A ball bush and its wiper sit in a bore that is open at the end of an aluminium slide. This part closes the bore and keeps both in.

Take the bush's outer face as datum. The bore is 21 J7 and runs on for 4 mm to the slide's end face, which nothing may pass. The wiper starts at the datum with a flange 18.2 mm across and 1 mm thick; its neck, 16.3 mm across, reaches out to 3.8 mm. A 14 mm rod runs through the middle. The bush must be stopped by metal, not through the soft wiper.

Friction on the rod pushes outward with an estimated 11 N at most. The bushes must be replaceable, so no adhesive; they are pushed out toward this end, from a 16.5 mm mouth at the bore's other end. Indoor use, 6,000 a year.

With 11 N to hold and no adhesive allowed, a press fit is enough. The ring is 21.04 mm across in a 21 mm bore. It is turned from aluminium 6061-T6 tube, so it expands with the slide and keeps its grip when warm.

A pocket 18.5 mm wide and 1 mm deep takes the wiper's flange. The rim round it, with a flat about 1 mm wide inside its chamfer, stands on the bush, so the stack stops on metal and the wiper is held without being squeezed. The 16.5 mm mouth clears the wiper's neck by 0.1 mm all round.

The ring is 3.8 mm long, so pressed home it stays 0.2 mm below the slide's end. Chamfers of 0.3 mm start it straight in the bore.

The model, in build123d:

```python
"""End ring. Closes a bush seat, with a pocket and a mouth for the wiper; z = 0 lies on the bush."""

from build123d import *

LEAD_IN = 0.3
MOUTH_D, MOUTH_L = 16.5, 3
WIPER_FLANGE_T = 1
WIPER_POCKET_D = 18.5  # takes the flange, so that each bush stops on the metal round it
WIPER_SET_BACK = 0.2
WIPER_H = WIPER_FLANGE_T + MOUTH_L - WIPER_SET_BACK
END_RING_D, END_RING_L = 21.04, WIPER_H  # pressed home on that bush; it comes out with the bushes
LOW = (Align.CENTER, Align.CENTER, Align.MIN)


def seat_ring(d, length):
    with BuildPart() as ring:
        Cylinder(d / 2, length, align=LOW)
        Hole(MOUTH_D / 2)
        chamfer(ring.edges().filter_by(GeomType.CIRCLE), LEAD_IN)
    return ring.part


with BuildPart() as ring:
    add(seat_ring(END_RING_D, END_RING_L))
    Cylinder(WIPER_POCKET_D / 2, WIPER_FLANGE_T, align=LOW, mode=Mode.SUBTRACT)

result = ring.part
```
